This part is the barrel and frame of a double-acting air cylinder. Axial positions count rearward from the front cover's inner face.

- The rear cover's inner face lies at 46.9 mm. Both covers have 51.94 mm rims, 4.3 mm thick, and need 0.2 mm of end play.
- Outside each cover sits a DIN 472 circlip, 52 x 2 mm.
- The covers' O-rings end 1.0 mm outside those inner faces. The 50 mm piston's seal comes no nearer than 2.9 mm inside them. Air must enter between.
- Two ports on one side take G 1/4 and R 1/4 fittings.
- Four M6 socket-head screws, on a 50 mm square about the axis, enter from either end.
- Slot switches need grooves 5 mm wide behind a 3.8 mm neck. Other switches need a T-slot in each of the three sides without ports, 20 mm wide behind a 17 mm mouth, with a 2.2 mm rib along its middle.
- Room: 72 x 80 mm, 75 mm long.
- Proof pressure 1.5 MPa; 5.9 kN outward on either cover at each end stop.
- 5,000 a year, at low cost and mass.

The switch grooves run the full length and the volume pays for a die, so I saw the body from a 6063-T6 extrusion. Bore, seats and grooves are then turned, and the bore is honed and hard anodised.

The seats are 52 mm and end at steps 9.5 mm deep. Each circlip groove is 55 mm across, behind a 3 mm lip. At 5.9 kN the lip sees 12 MPa of shear; the 0.9 mm behind the side slots is to be tested. Two lips bring the length to 65.5 mm.

The ports decide the outline. Above the groove, a plain 64 mm square would have only 4.5 mm of metal. A 7 mm ridge allows a pocket 10.7 mm deep with 0.8 mm left under it. A 3 mm hole leads from there into the gap between O-ring and piston seal.

Counterbores of 11 mm, 8 mm deep at both ends, sink the screw heads. Lead-ins of 20 degrees guide the seals into seats and bore; shorter ones of 30 degrees take the O-rings past the circlip grooves.

CAD program (FreeCAD, mm):

```python
"""Body. Barrel, port block and frame in one; the front face lies on z = 0.

Rearward is -z; the front cover's inner face, the brief's datum, lies at z = -9.3.
"""

import math
import FreeCAD as App
import Part
from FreeCAD import Vector

BORE = 50
EDGE = 0.3  # edge break
ROOT_R = 0.4  # inside corners of turned shoulders
LEAD_ANGLE = 20  # lead-in where a seal enters the body
WIDTH = 64
LENGTH = 65.5
CORNER_BEVEL = 4
CORNER_R = 1
SECTION_R = 0.4  # all the remaining corners of the section
RIDGE_HEIGHT = 7
RIDGE_TOP = 20
RIDGE_FOOT = 28.8
RELIEF_WIDTH = 36  # flanks and underside stand back between their corner pads
RELIEF_DEPTH = 1
RAIL_MOUTH = 17  # T-slot for switches, in the flanks and the underside
RAIL_WIDTH = 20
RAIL_DEPTH = 2.6
RAIL_LIP = 1.3
RAIL_RIB = 2.2
SLOT_AT = (14, 25.7)  # switch slot beside the ridge: the middle of its floor
SLOT_LEAN = 27
SLOT_WIDTH = 5
SLOT_HEIGHT = 4.2
SLOT_NECK = 3.8
HOLE_PITCH = 50
HOLE_D = 6.6
COUNTERBORE_D = 11
COUNTERBORE_DEPTH = 8  # at both ends
SEAT_D = 52
SEAT_DEPTH = 9.5
LEAD_IN = 1.1  # length of the lead-ins of seat and bore
GROOVE_LEAD_IN = 0.7  # takes the O-ring past the circlip groove's inner edge
CLIP_LIP = 3
CLIP_GROOVE_D = 55  # groove to DIN 472 for a 52 bore
CLIP_GROOVE_WIDTH = 2.15
PORT_D = 13.157
PORT_DRILL = 11.5
PORT_FROM_END = 10.5
PORT_MOUTH = 14
PORT_THREAD_DEPTH = 9.7  # full thread: an R 1/4 goes in 6.0 by hand, and has 3.7 more for the spanner
PORT_DEPTH = 10.7  # leaves 0.8 over the circlip groove
FEED_D = 3  # opens between the cover's O-ring and the piston seal
HALF = WIDTH / 2
RIDGE_Y = HALF + RIDGE_HEIGHT
LEAD_SLOPE = math.tan(math.radians(LEAD_ANGLE))
PORTS_Z = (-PORT_FROM_END, PORT_FROM_END - LENGTH)
DOWN = Vector(0, 0, -1)


def rounded_face(corners):
    """A flat face from its corners, each a point and a radius; radius 0 leaves the corner sharp."""
    starts, ends, arcs = [], [], []
    for i, (point, radius) in enumerate(corners):
        if radius == 0:
            starts.append(point)
            ends.append(point)
            arcs.append(None)
            continue
        to_last = (corners[i - 1][0] - point).normalize()
        to_next = (corners[(i + 1) % len(corners)][0] - point).normalize()
        half_angle = to_last.getAngle(to_next) / 2
        inward = (to_last + to_next).normalize()
        start = point + to_last * (radius / math.tan(half_angle))
        end = point + to_next * (radius / math.tan(half_angle))
        middle = point + inward * (radius / math.sin(half_angle) - radius)
        starts.append(start)
        ends.append(end)
        arcs.append(Part.Arc(start, middle, end).toShape())
    edges = []
    for i, arc in enumerate(arcs):
        if arc:
            edges.append(arc)
        edges.append(Part.LineSegment(ends[i], starts[(i + 1) % len(starts)]).toShape())
    return Part.Face(Part.Wire(edges))


def on_bevel(point):
    """Whether a corner of the body's section belongs to one of its four bevels."""
    return min(abs(point.x), abs(point.y)) > HOLE_PITCH / 2


def slot_point(across, up):
    """A point of the leaning switch slot, measured from the middle of its floor."""
    lean = math.radians(SLOT_LEAN)
    return (SLOT_AT[0] + across * math.cos(lean) + up * math.sin(lean),
            SLOT_AT[1] - across * math.sin(lean) + up * math.cos(lean))


def body_section():
    """The extrusion's outline, with the ridge toward +y."""
    flank = HALF - RELIEF_DEPTH
    neck_from = SLOT_HEIGHT + (SLOT_WIDTH - SLOT_NECK) / 2
    shoulder = slot_point(-SLOT_WIDTH / 2, SLOT_HEIGHT)
    neck = slot_point(SLOT_NECK / 2, neck_from)
    # upright land under the ridge's foot, down to the slot's 45 degree shoulder
    land_y = shoulder[1] + (RIDGE_FOOT / 2 - shoulder[0]) * math.tan(math.radians(45 - SLOT_LEAN))
    mouth_x = neck[0] + (HALF - neck[1]) * math.tan(math.radians(SLOT_LEAN))
    # half a rail with its relief: distance from the rail's middle, distance from the body's axis
    rail = [
        (RELIEF_WIDTH / 2, HALF),
        (RELIEF_WIDTH / 2 - RELIEF_DEPTH, flank),
        (RAIL_MOUTH / 2, flank),
        (RAIL_MOUTH / 2, flank - RAIL_LIP),
        (RAIL_WIDTH / 2, flank - RAIL_LIP),
        (RAIL_WIDTH / 2, flank - RAIL_DEPTH),
        (RAIL_RIB / 2, flank - RAIL_DEPTH),
        (RAIL_RIB / 2, flank),
    ]
    right = [
        (RIDGE_TOP / 2, RIDGE_Y),
        (RIDGE_FOOT / 2, HALF),
        (RIDGE_FOOT / 2, land_y),
        shoulder,
        slot_point(-SLOT_WIDTH / 2, 0),
        slot_point(SLOT_WIDTH / 2, 0),
        slot_point(SLOT_WIDTH / 2, SLOT_HEIGHT),
        neck,
        (mouth_x, HALF),
        (HALF - CORNER_BEVEL, HALF),
        (HALF, HALF - CORNER_BEVEL),
    ]
    right += [(out, along) for along, out in rail]
    right += [(out, -along) for along, out in reversed(rail)]
    right += [(HALF, CORNER_BEVEL - HALF), (HALF - CORNER_BEVEL, -HALF)]
    right += [(along, -out) for along, out in rail]
    left = [(-x, y) for x, y in reversed(right)]
    points = [Vector(x, y, 0) for x, y in right + left]
    return rounded_face([(p, CORNER_R if on_bevel(p) else SECTION_R) for p in points])


lead = LEAD_IN * LEAD_SLOPE
chamfer_z = -CLIP_LIP - CLIP_GROOVE_WIDTH
seat = rounded_face([(Vector(x, 0, z), radius) for x, z, radius in (
    (0, 0, 0),
    (0, -SEAT_DEPTH - LEAD_IN, 0),
    (BORE / 2, -SEAT_DEPTH - LEAD_IN, 0),
    (BORE / 2 + lead, -SEAT_DEPTH, 0),
    (SEAT_D / 2, -SEAT_DEPTH, ROOT_R),
    (SEAT_D / 2, chamfer_z - GROOVE_LEAD_IN, 0),
    (SEAT_D / 2 + GROOVE_LEAD_IN * lead / GROOVE_LEAD_IN, chamfer_z, 0),
    (CLIP_GROOVE_D / 2, chamfer_z, 0),
    (CLIP_GROOVE_D / 2, -CLIP_LIP, 0),
    (SEAT_D / 2, -CLIP_LIP, 0),
    (SEAT_D / 2, -LEAD_IN, 0),
    (SEAT_D / 2 + lead, 0, 0),
)])
holes_at = [Vector(x, y, 0) for x in (-HOLE_PITCH / 2, HOLE_PITCH / 2) for y in (-HOLE_PITCH / 2, HOLE_PITCH / 2)]

end_cuts = [seat.revolve(Vector(0, 0, 0), Vector(0, 0, 1), 360)]
for p in holes_at:
    end_cuts.append(Part.makeCylinder(COUNTERBORE_D / 2, COUNTERBORE_DEPTH, p, DOWN))
    end_cuts.append(Part.makeCone(COUNTERBORE_D / 2 + EDGE, COUNTERBORE_D / 2, EDGE, p, DOWN))
end_cuts += [cut.mirror(Vector(0, 0, -LENGTH / 2), Vector(0, 0, 1)) for cut in end_cuts]

body = body_section().extrude(Vector(0, 0, -LENGTH))
body = body.makeChamfer(EDGE, [e for e in body.Edges if e.BoundBox.ZLength < EDGE])
body = body.cut(Part.makeCylinder(BORE / 2, LENGTH, Vector(0, 0, 0), DOWN))
for p in holes_at:
    body = body.cut(Part.makeCylinder(HOLE_D / 2, LENGTH, p, DOWN))
for cut in end_cuts:
    body = body.cut(cut)
for z in PORTS_Z:
    top = Vector(0, RIDGE_Y, z)
    inward = Vector(0, -1, 0)
    sink = (PORT_MOUTH - PORT_D) / 2  # 90 degree countersink
    body = body.cut(Part.makeCylinder(PORT_D / 2, PORT_THREAD_DEPTH, top, inward))
    body = body.cut(Part.makeCone(PORT_MOUTH / 2, PORT_D / 2, sink, top, inward))
    body = body.cut(Part.makeCylinder(PORT_DRILL / 2, PORT_DEPTH, top, inward))
    body = body.cut(Part.makeCylinder(FEED_D / 2, RIDGE_Y, top, inward))

result = body
Part.show(result)
```
